Two AA cells lie side by side, head to tail, in a toy's battery bay. At one end, a single contact must link the plus of one to the minus of the other.

- Cell axes: 15 mm apart, 7.4 mm above the bay's floor.
- The plus nub is 5.1 mm across. At the minus side a coil spring, 4.5 mm inside, is soldered to the contact and must be centred.
- The contact slides down between ribs and lips 0.6 mm apart, in an opening 27 mm wide. The door is 14.9 mm above the floor.
- Midway, the 1.5 mm floor has a slot 3.6 × 1.05 mm, open to the inside of the toy, where the contact can be secured.
- Current up to 0.65 A, at 3 V in total; no corrosion in years of damp cupboards.
- 100,000 a year, fitted by hand without tools for screws or glue.

A flat strip part at this volume is stamped, here from 0.4 mm C260 brass, which conducts and solders well; nickel plating keeps the contact faces clean. The plate is 26.6 mm wide and 14.4 high, so it drops into the opening with 0.2 mm each side and stays 0.5 below the door.

Two embossed pips, 15 mm apart and 0.8 high, stand on the cells' axes. One touches the plus nub with its 2.4 mm flat. The other is 4 mm at its base and centres the spring, so the same punch serves both.

A tab 3.2 wide and 5.4 long passes the floor slot and is bent over by 70 degrees behind it. That locks the contact without a separate fastener, and the straight tab lets the plate go in from outside. A 1.5 mm hole in the tab takes the die's pilot, which holds the strip in step between embossing and blanking.

CAD program (CadQuery, mm):

```python
"""Bridge contact."""

import math
import cadquery as cq

WALL = 1.5

CELL_Y = (137, 152)
CELL_Z = -24.2
BAY_FLOOR = -16.8
CONTACT_T = 0.4
CONTACT_HALF = 6
CONTACT_H = 13
PIP_D, PIP_H = 2.4, 0.8  # an emboss meets the cell's nub, or centres the spring
CONTACT_TAB_W, CONTACT_TAB_L, CONTACT_HOLE_D, CONTACT_HOLE_AT = 3.2, 5.4, 1.5, (0, -3.8)  # the hole takes the die's pilot
TAB_BEND, TAB_BEND_R, TAB_BEND_AT = 70, 0.4, 0.2 - WALL  # each tab is bent over behind the floor of the bay

# Where the axes of the cells meet a contact, which is drawn upright on the floor of the bay.
contact_pips = [(y - sum(CELL_Y) / 2, BAY_FLOOR - CELL_Z) for y in CELL_Y]
half = contact_pips[-1][0] + CONTACT_HALF - 0.2

# The flat plate, with the root of its tab
plate = (
    cq.Workplane("XY")
    .box(2 * half, CONTACT_H + 1.4, CONTACT_T, centered=(True, False, False))
    .edges("|Z and >Y").fillet(1)
    .edges("|Z and <Y").fillet(0.6)
)
root = (
    cq.Workplane("XY", origin=(0, TAB_BEND_AT, 0))
    .box(CONTACT_TAB_W, -TAB_BEND_AT, CONTACT_T, centered=(True, False, False))
)
plate = (
    plate.union(root)
    .edges(cq.selectors.BoxSelector((-CONTACT_TAB_W, -0.1, -1), (CONTACT_TAB_W, 0.1, 1)))
    .fillet(0.3)
)

# Pips, raised on one face and hollow on the other
cone = cq.Solid.makeCone(PIP_D / 2 + PIP_H, PIP_D / 2, PIP_H)
pips = cq.Workplane("XY").pushPoints(contact_pips).eachpoint(lambda loc: cone.moved(loc))
plate = plate.union(pips.translate((0, 0, CONTACT_T))).cut(pips)

# The bend, and the tip of the tab beyond it
fold_z = CONTACT_T + TAB_BEND_R
arc = math.radians(TAB_BEND) * (TAB_BEND_R + CONTACT_T / 2)
bend = (
    cq.Workplane("XZ", origin=(0, TAB_BEND_AT, 0))
    .center(0, CONTACT_T / 2)
    .rect(CONTACT_TAB_W, CONTACT_T)
    .revolve(TAB_BEND, (0, fold_z - CONTACT_T / 2), (-1, fold_z - CONTACT_T / 2))
)
tip = (
    cq.Workplane("XY", origin=(0, arc - CONTACT_TAB_L, 0))
    .box(CONTACT_TAB_W, CONTACT_TAB_L + TAB_BEND_AT - arc, CONTACT_T, centered=(True, False, False))
    .edges("|Z and <Y").fillet(1)
    .faces(">Z").workplane(origin=(CONTACT_HOLE_AT[0], CONTACT_HOLE_AT[1] + arc, CONTACT_T))
    .hole(CONTACT_HOLE_D)
    .rotate((0, TAB_BEND_AT, fold_z), (-1, TAB_BEND_AT, fold_z), TAB_BEND)
)

result = plate.union(bend).union(tip)
```
